Please design the plate that closes the top of a quadcopter's body and carries two 2 kg battery packs. Datum: body centre, where the arms' axes cross, nose towards -y, millimetres.

- Four arm holders below, on the diagonals: M3 threads 84, 103 and 122 out, 18 either side.
- Six M3 posts: (±18, -125), (±106, 0), (±10, 136).
- Packs, 90 wide and 197 long, centred at (±65, 2.5). Straps 25 wide at y = -26 and 30 go round the plate's side and up along each pack's inner face.
- Power sockets, 22 x 10.4, rise through at (±29, 122); M3 screws 17.5 either side in x.
- Accessories: M3 at (±27, -120) and (±49, -120); M2 on 20 and 30.5 squares about (0, -87).

Each arm pushes inward in the plate's plane with 470 N. The nose must be recognisable from above. Dry outdoor use, 200 a year.

The arms' load lies in the plane, and the packs press down above the arm holders, which carry their weight, so a flat sheet is enough. I rout it from 2.5 mm phenolic laminate, which is light and insulates around the power sockets. An arm's 470 N over six screws is 470 / 6 / (3 x 2.5) = 10 MPa of bearing pressure.

The outline follows the holes. Its diagonal edges lie 126.6 mm out, which leaves 3 mm of material beyond the last holder screws. The sides are at x = ±105, so the straps can wrap them. The side posts at ±106 would break out there, so a small tab reaches to 111 between the two straps.

Strap slots are 3.5 x 27 mm at x = ±18.75, beside the packs' inner faces. The socket openings have 0.5 mm of play all round. M3 holes are 3.2 mm and M2 holes 2.2 mm. An arrow cut through at y = -87 shows the nose; there is also a round 8 mm hole near the tail. Outline corners are rounded to 2 mm.

CAD program (CadQuery, mm):

```python
"""Top plate."""

import math
import cadquery as cq

CLEAR = {2: 2.2, 2.5: 2.7, 3: 3.2, 4: 4.3}  # ISO 273, close
PLATE_T = 2.5
PLATE_FRONT, PLATE_REAR, PLATE_SIDE, PLATE_TAB = 129, 141, 105, 111  # 270 x 222 overall
PLATE_DIAGONAL = 179  # x + y along the edges that face the arms
TAIL_HALF, TAIL_CHAMFER, PLATE_CORNER_R = 52, 6, 2
COLUMN_TAB_HALF = 6
SPARE_HOLES = [(101, 61), (101, -61), (49, -120), (27, -120)]
ARROW_Y = -87
ARROW_L = 12
ARROW_W = 11
ARROW_STEM = 4
TAIL_MARK_Y, TAIL_MARK_D = 92, 8
FRONT_COLUMN, SIDE_COLUMN, REAR_COLUMN = (18, -125), (106, 0), (10, 136)
COLUMNS = [(s * x, y) for x, y in (FRONT_COLUMN, SIDE_COLUMN, REAR_COLUMN) for s in (1, -1)]
ROTORS = [("front right", 225, 120, -1), ("front left", 315, 67, 1), ("rear left", 45, 120, -1), ("rear right", 135, 60, 1)]
HOLDER_POSTS = (84, 103, 122)
HOLDER_POST_Y = 18
PACK_W = 90
PACK_X = 65
STRAP_Y = (-26, 30)
STRAP_SLOT = (3.5, 27)
STRAP_SLOT_X = PACK_X - PACK_W / 2 - STRAP_SLOT[0] / 2 + 0.5
SOCKET_AT = (29, 122)
SOCKET_SCREWS = 35
XT_BODY = (22, 10.4)
STACK_PATTERN = 30.5
VTX_PATTERN = 20


def both_sides(points):
    return [(s * x, y) for x, y in points for s in (1, -1)]


def square(x, y=None):
    return [(a * x / 2, b * (y or x) / 2) for a in (1, -1) for b in (1, -1)]


def turned(x, y, angle):
    c, s = math.cos(math.radians(angle)), math.sin(math.radians(angle))
    return (x * c - y * s, x * s + y * c)


def holder_holes(posts=HOLDER_POSTS):
    return [turned(x, s * HOLDER_POST_Y, r[1]) for r in ROTORS for x in posts for s in (1, -1)]


def plate_outline(tab_half):
    step = PLATE_TAB - PLATE_SIDE
    corner = PLATE_DIAGONAL - PLATE_SIDE
    half = [(PLATE_DIAGONAL - PLATE_FRONT, -PLATE_FRONT), (PLATE_SIDE, -corner), (PLATE_SIDE, -tab_half - step), (PLATE_TAB, -tab_half),
            (PLATE_TAB, tab_half), (PLATE_SIDE, tab_half + step), (PLATE_SIDE, corner), (TAIL_HALF, PLATE_DIAGONAL - TAIL_HALF),
            (TAIL_HALF, PLATE_REAR - TAIL_CHAMFER), (TAIL_HALF - TAIL_CHAMFER, PLATE_REAR)]
    return half + [(-x, y) for x, y in reversed(half)]


SOCKET_HOLES = both_sides([(SOCKET_AT[0] + s * SOCKET_SCREWS / 2, SOCKET_AT[1]) for s in (1, -1)])


def arrow():
    """Marks the nose."""
    half = [(ARROW_W / 2 + 1, 0), (ARROW_STEM / 2, 0), (ARROW_STEM / 2, ARROW_L / 2)]
    return (
        cq.Workplane("XY")
        .polyline([(0, -ARROW_L / 2 - 1), *half, *[(-x, y) for x, y in reversed(half)]])
        .close()
        .extrude(PLATE_T)
        .edges("|Z")
        .filter(lambda e: abs(e.Center().y) > 1 or abs(e.Center().x) > ARROW_STEM)
        .fillet(1.1)
    )


def rounded_slots(points, length, width, radius):
    return cq.Workplane("XY").pushPoints(points).rect(length, width).extrude(PLATE_T).edges("|Z").fillet(radius)


mark = arrow().translate((0, ARROW_Y, 0))
strap_slots = rounded_slots(both_sides([(STRAP_SLOT_X, y) for y in STRAP_Y]), *STRAP_SLOT, 1.1)
sockets = rounded_slots(both_sides([SOCKET_AT]), XT_BODY[0] + 1, XT_BODY[1] + 1, PLATE_CORNER_R)

result = (
    cq.Workplane("XY")
    .polyline(plate_outline(COLUMN_TAB_HALF))
    .close()
    .extrude(PLATE_T)
    .edges("|Z")
    .fillet(PLATE_CORNER_R)
    .pushPoints([*holder_holes(), *COLUMNS, *SOCKET_HOLES, *both_sides(SPARE_HOLES[2:])])
    .circle(CLEAR[3] / 2)
    .cutBlind(PLATE_T)
    .pushPoints([(x, ARROW_Y + y) for x, y in square(VTX_PATTERN) + square(STACK_PATTERN)])
    .circle(CLEAR[2] / 2)
    .cutBlind(PLATE_T)
    .pushPoints([(0, TAIL_MARK_Y)])
    .circle(TAIL_MARK_D / 2)
    .cutBlind(PLATE_T)
    .cut(strap_slots)
    .cut(sockets)
    .cut(mark)
)
```
